Oil passes from a slewing upper frame to its chassis, and back, through a rotary union on the slew axis. The inner half turns with the upper frame. Something must keep the outer half from turning, yet let it follow the inner half's small run-out without straining the seals.

Heights are from the chassis plate's underside, positions from the slew axis:
- Union's outer half: a flat shoulder at 30 mm below, 140 mm across, with a 90 mm neck going on downward. Two M10 threads, 22 mm deep, 58 mm either side of the axis.
- Two rubber mounts, 50 mm across, hang from the chassis 110 mm either side, in line with those threads. Their lower faces are also 30 mm below, with M10 threads 13 mm deep.
- Load: 11 kg, and seal drag, for which allow 100 N m.
- Splashed mud and oil; 60 a year.

Shoulder and rubber mounts end at the same height, so a flat plate across all three does the job. The rubber gives the float, and the plate only has to be stiff. The drag is light: 100 N m over 220 mm is 455 N at each mount. Mild steel S235, laser-cut from 10 mm plate and painted, is ample.

The plate is 270 mm long, so it ends level with the mounts' outer edges, and 130 mm wide with 30 mm corners. A 91 mm hole clears the neck by 0.5 mm all round and leaves 19.5 mm of plate on each side.

Holes for the union are 10.5 mm, closer than the 11 mm ones for the mounts. The joint to the union should sit true, while the mounts can take up error. With 10 mm of plate, standard 30 and 20 mm bolts engage 20 and 10 mm of thread.

The part in CadQuery (millimetres):

```python
"""Union keeper. Origin on the slew axis, in the plate's upper face, 30 mm below the chassis plate's underside; +z is up."""

import cadquery as cq

CLEAR = {3: 3.4, 4: 4.5, 5: 5.5, 6: 6.6, 8: 9, 10: 11, 12: 13.5, 16: 17.5}  # ISO 273 clearance holes
KEEPER_BOLTS = 220
STATOR_BOLTS = 116

# hangs on two rubber mounts: it stops the union's body turning and lets it float
result = (
    cq.Workplane("XY", origin=(0, 0, -10))
    .box(130, KEEPER_BOLTS + 50, 10, centered=(True, True, False))
    .edges("|Z")
    .fillet(30)
    .faces(">Z")
    .workplane(origin=(0, 0, 0))
    .hole(91)
    .polarArray(KEEPER_BOLTS / 2, 90, 360, 2)
    .hole(CLEAR[10])
    .polarArray(STATOR_BOLTS / 2, 90, 360, 2)
    .hole(10.5)
)
```
